A copper block in a welding gun has a water way that opens in its top face. Close it with a lid that can be taken off for cleaning.

From the centre of the water way:
- The mouth is 11.8 mm across, in a recess 18 mm wide and 1.55 mm deep that holds an O-ring, 14 × 2.
- Four M5 threads, 10 deep, lie at x = ±10, y = ±15.
- The block's top reaches from x = -16.5 to 38 and from y = -21 to 21; its edges at y = ±21 are rounded to a 2 mm radius, so the flat ends at y = ±19. The lid should not overhang the block.

Water pressure is up to 6 bar, at about 25 °C. The lid touches water and copper, and carries no current by design. One per gun, 120 a year.

Six bar on the 18 mm recess is 0.6 × 254 = 153 N, under 40 N for each screw. A flat plate is enough. I saw it from 4 mm brass bar, 32 × 42 mm, and drill four 5.5 mm holes. Brass stands the water and sits well against copper; C360 drills cleanly.

Taken as a beam 30 mm long between the screw rows at y = ±15, the longer way, the lid sees 1148 N mm on a section modulus of 85 mm³, about 13 MPa. So 4 mm stays flat over the O-ring. The groove is in the block, which leaves the lid's underside plain. The outline follows the block's edges in y and stays 0.5 mm inside the near edge in x.

The model, in build123d:

```python
"""Block lid."""

import math
from build123d import *

CLEARANCE = {3: 3.4, 4: 4.5, 5: 5.5, 6: 6.6, 8: 9, 10: 11}
DRILL_POINT = 140
BLOCK_STEP = -31
BLOCK_REAR = 11
LID_W = 32
LID_T = 4
LID_SCREWS = (10, 15)
Z = Vector(0, 0, 1)
UP = (Align.CENTER, Align.CENTER, Align.MIN)
DOWN = (Align.CENTER, Align.CENTER, Align.MAX)


def four(a, b):
    return [(a, b), (-a, b), (-a, -b), (a, -b)]


def facing(point, way):
    """A place whose z points along way."""
    return Plane(origin=point, z_dir=way).location


def hole(points, way, d, depth, point=False):
    """Holes whose mouths lie at points and look along way."""
    with Locations(*[facing(p, way) for p in points]):
        Cylinder(d / 2, depth, align=DOWN, mode=Mode.SUBTRACT)
        if point:
            with Locations((0, 0, -depth)):
                Cone(0, d / 2, d / 2 / math.tan(math.radians(DRILL_POINT / 2)), align=DOWN, mode=Mode.SUBTRACT)


with BuildPart() as lid:
    Box(LID_W, BLOCK_REAR - BLOCK_STEP, LID_T, align=UP)
    hole([(*p, LID_T) for p in four(*LID_SCREWS)], Z, CLEARANCE[5], LID_T)

result = lid.part
```
